The rear end of an underwater lamp has to be closed, and its cable brought in, against 3 MPa of water. The lamp's body is Ø38 mm with a 24 mm bore; its rear face is the datum and has three M3 threads, 7 mm deep, evenly spaced on a 15.5 mm radius. Four flutes, 90° apart, run forward from that face along the body's side, cut 1.2 mm deep to a 3 mm radius; one of the threads lies midway between two of them. Inside, the first 20 mm are free. The cable has a 5.5 mm jacket and three cores of 1.9 mm. Water that enters through a cut jacket must not reach the lamp, and water in the lamp must not travel up the cable. The O-ring to use is 21.5 × 1.5 mm. Fresh and salt water; 40 caps a year.

Two leaks have to be stopped: round the cap and along the cable. It is turned from 6061-T6 bar and anodised.

A 23.9 mm spigot, 12 mm long, carries the O-ring in a groove with a 21.6 mm root. The gap to the bore is 1.2 mm, so the 1.5 mm cord is squeezed by 20%. Pressure pushes the 4 mm flange onto the body, and three M3 screws only hold it there.

The cable is potted into a cup, 7.5 mm wide and 16 mm deep, open to the water side. The jacket ends inside it and the cores go on apart, so resin surrounds each one; there they are bared and flooded with solder, so no water passes between their strands. Below the cup the bore narrows to 6.5 mm. Water puts 3 × 44.2 = 133 N on the plug and presses it onto that step; the bond on the cup's wall, 377 mm², sees 0.35 MPa. A 10 mm neck, 4 mm long, gives the cup its depth without a thicker flange. Four shallow flutes in the rim carry on those of the body; they line up in one of the three ways that the screws allow.

CAD program (CadQuery, mm):

```python
"""Lamp cap."""

import math
import cadquery as cq

CLEAR = {2: 2.4, 2.5: 2.9, 3: 3.4, 4: 4.5, 5: 5.5}
EDGE = 0.5
LAMP_D = 38
LAMP_SCREW_R = 15.5
LAMP_CAP_T, LAMP_SPIGOT_L, LAMP_GLAND_D, LAMP_GLAND_L, LAMP_GLAND_BORE = 4, 12, 10, 4, 7.5
LAMP_SPIGOT_D = 23.9
LAMP_CUP_DEPTH = 16
LAMP_CABLE_BORE = 6.5
FLUTE_D = 6
FLUTE_DEPTH = 1.2
LAMP_CAP_GROOVE = (21.6, 2.5, 2.15)  # root diameter, start, width


def polar(r, angle):
    return r * math.cos(math.radians(angle)), r * math.sin(math.radians(angle))


def circle_of(r, count, start=0):
    return [polar(r, start + 360 * k / count) for k in range(count)]


FLUTES = circle_of((LAMP_D + FLUTE_D) / 2 - FLUTE_DEPTH, 4, 45)
LAMP_SCREWS = circle_of(LAMP_SCREW_R, 3, 90)

r, spigot, gland, (root, start, width) = LAMP_D / 2, LAMP_SPIGOT_D / 2, LAMP_GLAND_D / 2, LAMP_CAP_GROOVE
back = -LAMP_CAP_T - LAMP_GLAND_L
cap = (
    cq.Workplane("XZ")
    .polyline([(0, back), (gland, back), (gland, -LAMP_CAP_T), (r - EDGE, -LAMP_CAP_T), (r, EDGE - LAMP_CAP_T), (r, 0), (spigot, 0),
               (spigot, start), (root / 2, start), (root / 2, start + width), (spigot, start + width),
               (spigot, LAMP_SPIGOT_L - EDGE), (spigot - EDGE, LAMP_SPIGOT_L), (0, LAMP_SPIGOT_L)])
    .close()
    .revolve(360, (0, 0), (0, 1))
    .faces(">Z").workplane().hole(LAMP_CABLE_BORE)
    .faces(">Z").edges(cq.selectors.RadiusNthSelector(0)).chamfer(EDGE)
)
cap = (
    cap
    .copyWorkplane(cq.Workplane("XY", origin=(0, 0, back)))
    .circle(LAMP_GLAND_BORE / 2).cutBlind(LAMP_CUP_DEPTH)  # the lead is potted in
    .copyWorkplane(cq.Workplane("XY"))
    .pushPoints(FLUTES).circle(FLUTE_D / 2).cutBlind(-LAMP_CAP_T)
    .copyWorkplane(cq.Workplane("XY"))
    .pushPoints(LAMP_SCREWS).circle(CLEAR[3] / 2).cutBlind(-LAMP_CAP_T)
)

result = cap
```
